Clamp for one end of a drone's link. Datum: tube axis at the locating hole; x along the tube toward its middle, y out to the rim, z up.

- Link tube: 25 mm, with a 3.1 mm locating hole on top at x = 0 and a 26 × 12 mm wire slot underneath at x = 28. Its carbon edge must not cut the wires.
- Rim stay: 14 mm, along y at x = 0, from y = 15; removable. A bracket surrounds it from y = 108.
- Leg: 12 mm, vertical at y = -8, top at z = -15; permanent.
- Battery: 38 × 38 × 95 mm, 220 g, lengthwise in y from y = 23, centred on x = 41, z = 0; held by a 22 mm strap.
- Its XT60 socket (16 × 16 × 8 mm) and fuse (11 × 18 × 7 mm) sit above it.
- Two 3 mm leads pass at y = 9.5, z = -20.
- Another fitting begins at x = -20; propeller blades pass beyond x = 100.
- Leg or stay: up to 40 N.
- Nine a year, used indoors.

Tube, stay, leg and battery all meet here, so one sintered PA12 piece replaces a stack of brackets and needs no tool.

A 33 mm ring, 24 mm long, closes on the tube with two M3 screws. A third screw, in an insert on top, enters the tube's hole and fixes position and angle. The stay's socket is slit and has its own pinch screw, so the stay comes out. The leg's socket is plain and 19 mm deep, for glue.

The tray has a 3.5 mm back wall with ledges and stops only at its ends, which leaves the middle free for the strap. The pack has 1 mm of play at each end. A second ring surrounds the stay at y = 92 to 102, so the long tray is held at both ends. Two shelves above the pack take socket and fuse.

A half shell runs on under the tube. Its 20 × 9 mm slot is smaller than the tube's, which keeps wires off the carbon's outer edge. The inner edge stays bare: it stands 1.15 mm further in and 3 mm beyond the slot's end, so a wire drawn tight along the tube bears on it, and without a sleeve can be cut. A printed lip can't cover that edge, because the clamp slides on along the tube. The wires therefore wear a braided sleeve from x = 20 to 60, held by heat-shrink at its outer end. The edge itself is still sharp and must be rounded to 0.5 mm before they go in, which the tube's designer is asked to do. A 9 mm eye guides the two leads.

The model, in CadQuery:

```python
"""Battery clamp. Holds tube, stay and leg, with the battery's tray, shelves for its socket and its fuse, and the guard of the tube's wire slot.
The model's origin is the datum, but INLET_X, FORK_STAY_X, PACK_X and the x of XT60_AT count from the link's middle, at x = 168."""

import math
import cadquery as cq

TUBE_D = 25
SLIP = 0.3                                  # play of a printed bore on a tube
LOCATOR_SEAT = 19.5
LOCATOR_BOSS = 8
INLET_X = -140
TUBE_SLOT, GUARD_SLOT, GUARD_D = (26, 12), (20, 9), 30      # a narrower printed slot keeps the wires off the carbon's outer edge; a sleeve guards them from the inner one
STAY_D, STAY_FOOT, STAY_SOCKET_D = 14, 15, 21
FORK_STAY_X = -168
FORK_STAY = 115
CLAMP_D, CLAMP_LENGTH, CLAMP_SCREWS = 33, 24, (-6, 6)
PINCH_Y, PINCH_HALF, PINCH_EDGE, PINCH_SLIT, PINCH_NUT, PINCH_SEAT = 20, 6, 4.5, 2.4, 4.5, 7.4
STAY_PINCH_X, STAY_PINCH_Y, STAY_PINCH_LENGTH = 13, 32, 16
STAY_SOCKET, LEG_SOCKET = 38, 34
EYE_Y, EYE_Z, EYE_D, EYE_BORE, EYE_LENGTH = 9.5, -20, 13, 9, 5      # guides the leads that cross a hinge
LEG_D = 12
LEG_TOP = 15
LEG_SOCKET_D = 18
LEG_Y = -8
M3_CLEAR = 3.4
M3_NUT = 5.7
INSERT_D, INSERT_LENGTH = 4, 5
PACK = 38
PACK_LENGTH = 95
PACK_PLAY = 1
PACK_X, PACK_Y = -127, 23                   # its middle in x, its inner end in y
TRAY_WALL, TRAY_LIP, TRAY_LEDGE, TRAY_EYE_Y, TRAY_EYE = 3.5, 2.5, 20, 92, 10
STRAP_THICK = 1.5
XT60_THICK = 8
XT60_LENGTH = 16
TRAY_TOP = PACK / 2 + PACK_PLAY + TRAY_LIP
XT60_AT = (-136, 18, TRAY_TOP + XT60_THICK / 2)
LEAD_IN = 0.4
X, Y, Z = cq.Vector(1, 0, 0), cq.Vector(0, 1, 0), cq.Vector(0, 0, 1)


def rod(start, way, d, length):
    """A cylinder from a point along a direction."""
    return cq.Workplane(cq.Plane(start, normal=way)).circle(d / 2).extrude(length)


def block(xs, ys, zs):
    """A box between two values of each of x, y and z."""
    size = [abs(b - a) for a, b in (xs, ys, zs)]
    return cq.Workplane(origin=(min(xs), min(ys), min(zs))).box(*size, centered=False)


def both(size):
    """The two ends of a size that is centred on zero."""
    return -size / 2, size / 2


def mouth(at, way, d, size=LEAD_IN):
    """A lead-in chamfer on a bore that starts at a point."""
    return cq.Workplane(obj=cq.Solid.makeCone(d / 2 + size, d / 2, size, cq.Vector(at), way))


def pinch(length, screws, middle=0, d=TUBE_D, reach=PINCH_Y):
    """Lug, and the slit with screw holes and nut pockets, on the -y side of a printed clamp for a tube of diameter d."""
    span = [middle + x for x in both(length)]
    points = [(x, -reach) for x in screws]
    seat = cq.Workplane(origin=(0, 0, -PINCH_HALF)).pushPoints(points)
    nut = cq.Workplane(origin=(0, 0, PINCH_NUT)).pushPoints(points)
    lug = block(span, (-reach - PINCH_EDGE, -d / 2 - 1), both(2 * PINCH_HALF))
    gap = (
        block(span, (-reach - PINCH_EDGE, 0), both(PINCH_SLIT))
        .union(seat.circle(M3_CLEAR / 2).extrude(2 * PINCH_HALF))
        .union(seat.circle(PINCH_SEAT / 2).extrude(-2 * PINCH_HALF))
        .union(nut.polygon(6, 2 * M3_NUT / math.sqrt(3)).extrude(2 * PINCH_HALF))
    )
    return lug, gap


def stay_pinch(piece, side):
    """A piece of the pinch on a stay's socket, whose lug points along x to one side."""
    return piece.rotate((0, 0, 0), (0, 0, 1), 90 * side).translate((0, STAY_PINCH_Y, 0))


def stay_clamp(body, side):
    """A clamp on the link tube with a socket for a leg and a slit one for a rim stay, so that the stay comes out."""
    lug, gap = pinch(CLAMP_LENGTH, CLAMP_SCREWS)
    stay_lug, stay_gap = (
        stay_pinch(piece, side)
        for piece in pinch(STAY_PINCH_LENGTH, [0], side * (STAY_SOCKET - STAY_PINCH_LENGTH / 2 - STAY_PINCH_Y), STAY_D, STAY_PINCH_X)
    )
    return (
        body
        .union(rod((-CLAMP_LENGTH / 2, 0, 0), X, CLAMP_D, CLAMP_LENGTH))
        .union(rod((0, 0, 0), Y, STAY_SOCKET_D, STAY_SOCKET))
        .union(rod((0, LEG_Y, -LEG_TOP / 2), -Z, LEG_SOCKET_D, LEG_SOCKET - LEG_TOP / 2))
        .union(rod((-EYE_LENGTH / 2, EYE_Y, EYE_Z), X, EYE_D, EYE_LENGTH))
        .cut(rod((-EYE_LENGTH / 2, EYE_Y, EYE_Z), X, EYE_BORE, EYE_LENGTH))
        .union(lug)
        .cut(gap)
        .union(stay_lug)
        .cut(stay_gap)
        # the bore for the link tube, with a lead-in at each end
        .cut(rod((-CLAMP_LENGTH / 2, 0, 0), X, TUBE_D + SLIP, CLAMP_LENGTH))
        .cut(mouth((-CLAMP_LENGTH / 2, 0, 0), X, TUBE_D + SLIP))
        .cut(mouth((CLAMP_LENGTH / 2, 0, 0), -X, TUBE_D + SLIP))
        .cut(rod((0, STAY_FOOT, 0), Y, STAY_D + SLIP, FORK_STAY))
        .cut(mouth((0, STAY_SOCKET, 0), -Y, STAY_D + SLIP))
        .cut(rod((0, LEG_Y, -LEG_TOP), -Z, LEG_D + SLIP, LEG_SOCKET))
        .cut(mouth((0, LEG_Y, -LEG_SOCKET), Z, LEG_D + SLIP))
    )


def locator(body, seat=LOCATOR_SEAT, bore_d=TUBE_D):
    """A boss with an insert's hole, for a screw that points at the tube's axis."""
    return (
        body
        .union(rod((0, 0, bore_d / 2 + 1), Z, LOCATOR_BOSS, seat - bore_d / 2 - 1))
        .cut(rod((0, 0, seat), -Z, INSERT_D, INSERT_LENGTH + 0.5))
        .cut(rod((0, 0, 0), Z, M3_CLEAR, seat))
    )


back = PACK_X - PACK / 2 - FORK_STAY_X
plate, ledge = (back - TRAY_WALL, back), (back - TRAY_WALL, back + TRAY_LEDGE)
inner, outer, low = PACK_Y - PACK_PLAY, PACK_Y + PACK_LENGTH + PACK_PLAY, -PACK / 2 - TRAY_LIP
inlet = INLET_X - FORK_STAY_X
guard = inlet + TUBE_SLOT[0] / 2 + 2

sleeve = (
    rod((0, 0, 0), X, GUARD_D, guard)
    .cut(block((0, guard), both(GUARD_D), (-TUBE_D / 4, GUARD_D)))
    .cut(rod((0, 0, 0), X, TUBE_D + SLIP, guard))
    .cut(cq.Workplane(origin=(inlet, 0, 0)).slot2D(*GUARD_SLOT).extrude(-GUARD_D))
)
clamp = block(plate, (inner, outer), both(PACK)).edges("|Y and <X").fillet(STRAP_THICK).union(sleeve)

for end, way in ((inner, -1), (outer, 1)):
    clamp = (
        clamp
        .union(block(ledge, (end, end + way * TRAY_LIP), (low, TRAY_TOP)))               # end stop
        .union(block(ledge, (end, end - way * TRAY_LEDGE), (low, -PACK / 2)))            # ledge
        .union(block(plate, (end, end - way * TRAY_LEDGE), (low, 0)))
    )

shelf = (XT60_AT[1], XT60_AT[1] + XT60_LENGTH)
clamp = (
    clamp
    .union(block(ledge, shelf, (PACK / 2 + PACK_PLAY, TRAY_TOP)))
    .union(block(plate, shelf, (0, XT60_AT[2])))
    .union(block(ledge, (outer - TRAY_LEDGE, outer), (PACK / 2 + PACK_PLAY, TRAY_TOP)))
    .union(block(plate, (outer - TRAY_LEDGE, outer), (0, TRAY_TOP)))
    .union(block((0, back - 1), (PACK_Y - TRAY_LIP, STAY_SOCKET - 2), both(STAY_D)))     # web to the socket
    .union(rod((0, TRAY_EYE_Y, 0), Y, STAY_SOCKET_D - 2, TRAY_EYE))
    .union(block((0, back - 1), (TRAY_EYE_Y, TRAY_EYE_Y + TRAY_EYE), both(TRAY_EYE)))
)
clamp = stay_clamp(clamp, -1)
clamp = locator(clamp)

result = clamp
```
